Rings and bracelets, up to 1 kg of them, lie loose in a wide, shallow drawer whose inside needs a soft finish. Between the covering that is turned 10 mm down inside its rim, the drawer is 294.5 x 160 mm, and its walls rise 32 mm from the floor board to the boards' top edge; two screw heads sit in the front wall, about 18.5 mm above that floor. A covered divider 157.8 mm long will be glued in across the middle, from front to back. The lining is the last large piece to go in, from above, at 20,000 a year.

It has to hide three things: the floor board, the raw end of the rim's covering and the two screw heads. A one-piece tray of folded fabric does all of that with no seam in the floor.

I use backed suede fabric, 1 mm thick, which is stiff enough to stand up while it is lowered in and glued. Outside it measures 294.5 x 160 mm and fits the drawer; inside it leaves 292.5 x 158 mm, which gives the divider 0.2 mm of play.

All four sides stand 30 mm above the lined floor. They stop 1 mm below the boards' top edge, so fingers sliding over the rim don't catch the raw edge, and they still overlap the turned-in covering by about 9 mm. The folds have a 1 mm inside radius, one thickness, and the corners are cut to meet. The blank comes off one steel-rule die.

The part in FreeCAD (millimetres):

```python
"""Drawer lining. z = 0 is the upper face of the lined floor, 1 mm above the floor board; the front is toward -y."""

import math

import FreeCAD as App
import Part
from FreeCAD import Vector

SKIN = 0.5
LINER = 1
WALL = 6
THIN = 4
FLOOR = 3
MITRE = 0.1
LAP = 25
WIDTH, DEPTH, HEIGHT = 320, 193, 132
SETBACK = 11
STEP = 1
OUTER = WIDTH / 2 - SKIN
INNER = OUTER - WALL
CLEAR = INNER - SKIN
REAR = DEPTH - SKIN
BACK_Y = REAR - WALL
TRAY_REAR = BACK_Y - SKIN
DRAWER_H = 36
DRAWER_PLAY = 0.75
DRAWER_W, DRAWER_D, FACE_T = 2 * (CLEAR - DRAWER_PLAY), TRAY_REAR - SETBACK, THIN + 2 * SKIN
BOX_W, BOX_D, BOX_H = DRAWER_W - 2 * SKIN, DRAWER_D - FACE_T - 2 * SKIN, DRAWER_H - 2 * SKIN
# length, width, leg, radius, thick
DRAWER_LINING = (*(size - 2 * (THIN + SKIN + LINER) for size in (BOX_W, BOX_D)), BOX_H - FLOOR - LINER - STEP, LINER, LINER)


def mitre(radius, thick):
    """Seen from above: how far an edge is cut back at its corner with another, by the distance in from the inner face of the folded side."""
    return [(-2 * thick, MITRE), (0, MITRE), (radius, radius + MITRE), (LAP, radius + MITRE)]


def flange(spec, k):
    """Folded edge k of the lining, as if it were the front one."""
    length, width, up, radius, thick = spec
    half, reach = (width / 2, length / 2) if k % 2 else (length / 2, width / 2)
    x = -half - thick

    def bend(r):
        """Middle of the bend of radius r."""
        d = r * math.sqrt(0.5)
        return Vector(x, radius - reach - d, radius - d)

    a = Vector(x, radius + thick - reach, -thick)
    b = Vector(x, radius - reach, -thick)
    c = Vector(x, -reach - thick, radius)
    d = Vector(x, -reach - thick, up)
    e = Vector(x, -reach, up)
    f = Vector(x, -reach, radius)
    g = Vector(x, radius - reach, 0)
    h = Vector(x, radius + thick - reach, 0)
    profile = Part.Wire([
        Part.LineSegment(a, b).toShape(),
        Part.Arc(b, bend(radius + thick), c).toShape(),
        Part.LineSegment(c, d).toShape(),
        Part.LineSegment(d, e).toShape(),
        Part.LineSegment(e, f).toShape(),
        Part.Arc(f, bend(radius), g).toShape(),
        Part.LineSegment(g, h).toShape(),
        Part.LineSegment(h, a).toShape(),
    ])
    strip = Part.Face(profile).extrude(Vector(2 * (half + thick), 0, 0))

    left, right = [[Vector(side * (half - cut), y - reach, -HEIGHT) for y, cut in mitre(radius, thick)] for side in (-1, 1)]
    outline = Part.makePolygon(right + left[::-1] + right[:1])
    plan = Part.Face(outline).extrude(Vector(0, 0, 2 * HEIGHT))
    return strip.common(plan)


length, width, leg, radius, thick = DRAWER_LINING

floor = Part.makeBox(length - 2 * radius, width - 2 * radius, thick,
                     Vector(radius - length / 2, radius - width / 2, -thick))
flanges = [flange(DRAWER_LINING, k).rotated(Vector(0, 0, 0), Vector(0, 0, 1), 90 * k) for k in range(4)]
result = floor.multiFuse(flanges).removeSplitter()
Part.show(result)
```
